An air cylinder, rod downward, raises a lift that runs on its own guide shaft. The coupler joins the rod to the lift's yoke without forcing the two into line.
- Rod end: M10 × 1.25 thread, 22 mm long. A 20 × 2 mm washer and a lock nut sit on the rod above the yoke.
- Yoke: 15 mm thick, with a 16 mm hole on the rod's nominal axis. From below, a recess 26 mm across and 4.5 mm deep surrounds it.
- The rod may stand 0.5 mm off the hole's axis in any direction. Up and down, play should be about 0.2 mm.
- The cylinder pulls up with 152 N and pushes down with 80 N, over 350 mm at 90 mm/s.
- Nothing may stand below the yoke, which stops 2 mm over the floor.
- It is tightened from below, inside the recess.
- It runs dry in Class 1 clean air; 60 a year.

A rigid joint would press any misalignment of the cylinder into the lift's bushes, so this one slides sideways. It is a flanged sleeve, turned from 303 stainless, which machines cleanly and needs no coating that the sliding faces could rub off.

The 15 mm body stands in the 16 mm hole with 0.5 mm all round. It is 10.7 mm long, while the yoke is 15 − 4.5 = 10.5 mm thick there. The washer therefore clamps on the sleeve's end and not on the yoke, and 0.2 mm of play remains.

The 24 mm flange carries the pull. On the ring outside the hole, about 240 mm², 152 N makes 0.6 MPa. At 4 mm thick, the flange stays at least 0.3 mm inside the recess.

The M10 × 1.25 thread runs through all 14.7 mm. No spanner fits round the flange in its recess, so two 2.5 mm holes through it take a pin spanner, which holds the sleeve against the lock nut.

The model, in build123d:

```python
"""Rod coupler."""

from build123d import *

UP = (0, 0, 1)
SIDES = (-1, 1)
ABOVE, BELOW = (Align.CENTER, Align.CENTER, Align.MIN), (Align.CENTER, Align.CENTER, Align.MAX)
PIN_EDGE = 0.5
YOKE_T = 15
COUPLER_D, COUPLER_FLANGE, COUPLER_FLANGE_T, COUPLER_SEAT, COUPLER_PLAY = 15, 24, 4, 4.5, 0.2
COUPLER_L, COUPLER_THREAD = YOKE_T - COUPLER_SEAT + COUPLER_PLAY, (10, 1.25)


def on(way, points):
    """Places on a face that looks along way."""
    return [Plane(origin=point, z_dir=way).location for point in points]


def bored(places, d, depth):
    with Locations(*places):
        Cylinder(d / 2, depth, align=BELOW, mode=Mode.SUBTRACT)


with BuildPart() as coupler:
    Cylinder(COUPLER_FLANGE / 2, COUPLER_FLANGE_T, align=BELOW)
    Cylinder(COUPLER_D / 2, COUPLER_L, align=ABOVE)
    rims = coupler.edges().filter_by(GeomType.CIRCLE).sort_by(Axis.Z)
    chamfer([rims[0], rims[-1]], PIN_EDGE)
    Hole(COUPLER_THREAD[0] / 2)
    bored(on(UP, [(s * 9.5, 0) for s in SIDES]), 2.5, COUPLER_FLANGE_T)  # for a pin spanner

result = coupler.part
```
